One cam in a reversing switch closes both contacts of its deck whichever way the shaft turns. Axial positions are from the deck's middle; angles are from horizontal.

- 8 mm square shaft, throw 45° each way.
- Two followers, above and below, pressed in with up to 4.5 N each. Noses: 1.5 mm radius on an 80° wedge.
- Fully out, a nose's tip is 12.5 mm from the axis, and must stay there for 20° each side of off. At full throw it must be free to sink 2.5 mm or more.
- Floors 5 mm thick, 11 mm apart, with 14.3 mm bores, are the bearings.
- The hub in front ends 8.15 mm away, with two slots 2.3 wide and 2 deep at 0° and 180°.
- The hub behind starts 8.15 mm away, with one dog, 4 wide and 2 long, at 0°.
- A cam of another pattern must not fit here.
- Flame retardant; 60,000 a year.

Both followers must drop in either direction, so the disc has four notches. Their centres lie 47° from the followers, 2° past full throw, and each notch reaches 23° to either side. Its edge therefore arrives at 47 − 23 = 24°, and until then the full 12.5 mm radius holds the contacts open.

The notch's root is at 8.7 mm radius. The rounded nose doesn't reach the bottom, but it can sink nearly 3 mm. The flanks lift it again evenly when the shaft returns.

The disc is 3 mm thick. Its hub, 14 mm across, runs to the middle of both floors, so it is the bearing and also sleeves the steel shaft.

Two 2 mm dogs in front fit only the narrow slots, though also half a turn round, which assembly must check. One 4.3 mm slot at the back takes the next cam's dog. PA6, moulded along the bore, gives all this in one piece.

The model, in CadQuery:

```python
"""Main cam. Its two narrow dogs fit only the hub in front.
Z runs toward the front from the disc's rear face, 1.5 mm behind the deck's middle."""

import math

import cadquery as cq

FLOOR = 5
POCKET = 11
PITCH = FLOOR + POCKET
DRAFT = 0.8
PLAY = 0.15  # a side, between mouldings
SQUARE = 8
SQUARE_R = 0.5
HUB_R = 7
FLANGE_R = 8.3
DOG, WIDE_DOG, NARROW_DOG = 2, 4, 2  # on the hubs: a cam in a wrong deck or a quarter turn out keeps the stack from closing; this one also fits half a turn round
THROW = 45
CAM_R, CAM, NOTCH_R = 12.5, 3, 8.7  # at full throw a follower can sink nearly 3 mm; the contacts close after 2
NOTCH_AT, NOTCH_ANGLE = THROW + 2, 23  # the contacts stay fully open for 24 degrees each side of off, and close at 39


def drafted(sketch, height, angle=DRAFT):
    """A sketch drawn up along Z, or down if the height is negative, narrowing by the draft."""
    body = cq.Workplane("XY").placeSketch(sketch).extrude(abs(height), taper=angle)
    return body if height > 0 else body.mirror("XY")


def square_hole():
    return cq.Sketch().rect(SQUARE + PLAY, SQUARE + PLAY).vertices().fillet(SQUARE_R)


def radial_block(width, angle, z):
    """A block as high as a dog, standing on z and crossing the hub's wall at the angle."""
    return (
        cq.Workplane("XY", origin=(HUB_R, 0, z))
        .rect(HUB_R, width)
        .extrude(DOG)
        .rotate((0, 0, 0), (0, 0, 1), angle)
    )


def make_on_hub(disc, front, rear, notches, dogs):
    """A disc on a hub that sleeves the square shaft, drafted both ways from Z = 0.
    The dogs on its front end enter the notches in the hub before it; each is given as a width and its angles."""
    journal = cq.Sketch().circle(HUB_R)
    lengths = (front + DOG, -rear)
    rotor = disc
    for length in lengths:
        rotor = rotor.union(drafted(journal, length))
    for length in lengths:
        rotor = rotor.cut(drafted(square_hole(), length, -DRAFT))

    for angle in notches[1]:
        rotor = rotor.cut(radial_block(notches[0] + 2 * PLAY, angle, -rear))

    beside = cq.Workplane("XY", origin=(0, 0, front)).circle(FLANGE_R).extrude(DOG)
    for angle in dogs[1]:
        beside = beside.cut(radial_block(dogs[0], angle, front))
    return rotor.cut(beside)


closes_at = [90 - NOTCH_AT, 90 + NOTCH_AT, NOTCH_AT - 90, -90 - NOTCH_AT]
notches = (WIDE_DOG, [0])
dogs = (NARROW_DOG, [0, 180])

flank = [
    (r * math.cos(math.radians(a)), r * math.sin(math.radians(a)))
    for r, a in ((NOTCH_R, 0), ((NOTCH_R + CAM_R) / 2, NOTCH_ANGLE / 2), (CAM_R, NOTCH_ANGLE))
]
notch = (
    cq.Workplane("XY")
    .moveTo(*flank[0])
    .threePointArc(flank[1], flank[2])
    .lineTo(2 * CAM_R, 0)
    .lineTo(flank[2][0], -flank[2][1])
    .threePointArc((flank[1][0], -flank[1][1]), flank[0])
    .close()
    .extrude(CAM)
)
cam = cq.Workplane("XY").circle(CAM_R).extrude(CAM)
for angle in closes_at:
    cam = cam.cut(notch.rotate((0, 0, 0), (0, 0, 1), angle))

result = make_on_hub(cam, (PITCH + CAM) / 2 - PLAY, (PITCH - CAM) / 2 - PLAY, notches, dogs)
```
